When a truck's forks rise, their small hoses and cable run over a crosshead that climbs half as fast. Two pulleys, 300 a year, lead them there: one carries two 9 mm hoses at a pitch of 9.2 mm, the other a 7 mm cable. The lines go up and come down with 100 between their inner sides, each pulled with up to 100 N, at 100 mm/s. Each pulley turns on a plain steel axle of 29.95 diameter, in a space 32.9 wide between a chain sheave and a circlip. A flat guard passes 63 from the axle's centre. Nobody will grease it up there.

Speed and load are low: 100 mm/s on a 50 radius is 19 rpm, and two hoses press with 4 × 100 = 400 N. Acetal runs dry on steel, so the pulley needs neither bush nor grease. It is turned from bar and bored 30.2. Over about 30 × 31 mm the pressure is 0.4 MPa.

The track is 100 across, as the lines' spacing asks. It is 26 wide between flanges, which leaves the pair of hoses, 18.2 wide, room to wander.

The flanges stand 10 above the track, so a 9 mm hose lies wholly inside. Their 120 diameter passes the guard with 3 to spare, too little for a slack line to slip out. At 32 wide the pulley keeps 0.9 of end play in its space.

CAD program (CadQuery, mm):

```python
"""Free pulley."""

import cadquery as cq

SHEAVE_PIN = 30
SHEAVE_W = 32
TRACK_W = 26
FREE_PULLEY = 100


def span(size, middle=0):
    return middle - size / 2, middle + size / 2


track = FREE_PULLEY
rim = FREE_PULLEY + 20
hole = SHEAVE_PIN + 0.2

r, (a, b), track, rim = hole / 2, span(TRACK_W, SHEAVE_W / 2), track / 2, rim / 2

# half section (radius, z), turned about z
result = (
    cq.Workplane("XZ")
    .polyline([
        (r + 0.5, 0),
        (rim - 1, 0),
        (rim, 1),
        (rim, a),
        (track, a),
        (track, b),
        (rim, b),
        (rim, SHEAVE_W - 1),
        (rim - 1, SHEAVE_W),
        (r + 0.5, SHEAVE_W),
        (r, SHEAVE_W - 0.5),
        (r, 0.5),
    ])
    .close()
    .revolve(360, (0, 0, 0), (0, 1, 0))
)
```
